- What it does: at each front corner of a tracked carrier, ties the lower edge of the cross plate that carries a jack back to the hull.
- Datum: the hull's side face, the cross plate's rear face, and the level of the rib foot behind.
- The cross plate is 10 thick, ends 345 mm out from the hull and reaches 10 mm below that level.
- A rib's foot, its top at that level, begins 225 mm behind the cross plate.
- A 6 mm gusset stands on the part 288 mm out, over the first 110 mm.
- A bracket with a 0.65 kg scanner hangs under it, 290 mm out and 169 mm back.
- Load: the jack pushes up with 15 kN at most, in line with the gusset and 52 mm ahead of the cross plate's rear face. The frame above resists 332 mm higher.
- A track throws grit at it from below. 40 a year.

The jack's push tries to swing the cross plate's lower edge forward. The pull there is 15 kN x 52 / 332 = 2.3 kN, and a flat plate in its own plane takes that best.

I use S355, 345 x 225 x 4, laser-cut and welded to the cross plate and the hull. Its rear edge only butts against the rib's foot. The hull holds it along its 225 mm side, and the jack pulls 288 mm out, so the plate bends in its own plane. The stress is 2,300 x 288 / (4 x 225² / 6) = 20 MPa, against a yield strength of 355 MPa. Strength therefore doesn't set the thickness. 4 mm welds well to the 8 and 10 mm plates round it and stands up to stones.

The plate fills the whole corner between hull, cross plate and rib. That also makes it a roof against the track's dirt, and gives gusset and scanner bracket a base. It has no holes or folds, only 3 mm corner radii, so the same blank serves left and right.

The part in OpenSCAD (millimetres):

```openscad
// Jack shelf. Ties the jack plate's lower corner to the hull side, and roofs the track's front.
//
// x = 0 is the middle of its width, 172.5 from the hull's side face. The jack plate's rear face is y = -460,
// with the rib behind it toward +Y, and the top of the rib's foot is z = 475.

$fn = 96;

function pm(size, middle = 0) = [middle - size, middle + size];

RIB_T = 3;
FRAME_FRONT = -460;
HULL_X = 330;
JACK_X = 618;
JACK_PAD = [110, 130, 12];
JACK_PLATE_HALF = JACK_X + JACK_PAD[0] / 2 + 2;
RIB_W = 160;
RIB_FOOT = 472;
RIBS_Y = [-155, 1490];

// A box between limits; r rounds the edges along Z.
module block(xs, ys, zs, r) {
    translate([xs[0], ys[0], zs[0]])
        linear_extrude(height = zs[1] - zs[0])
            offset(r = r) offset(delta = -r)
                square([xs[1] - xs[0], ys[1] - ys[0]]);
}

block(pm((JACK_PLATE_HALF - HULL_X) / 2), [FRAME_FRONT, RIBS_Y[0] - RIB_W / 2], [RIB_FOOT - 1, RIB_FOOT + RIB_T], 3);
```
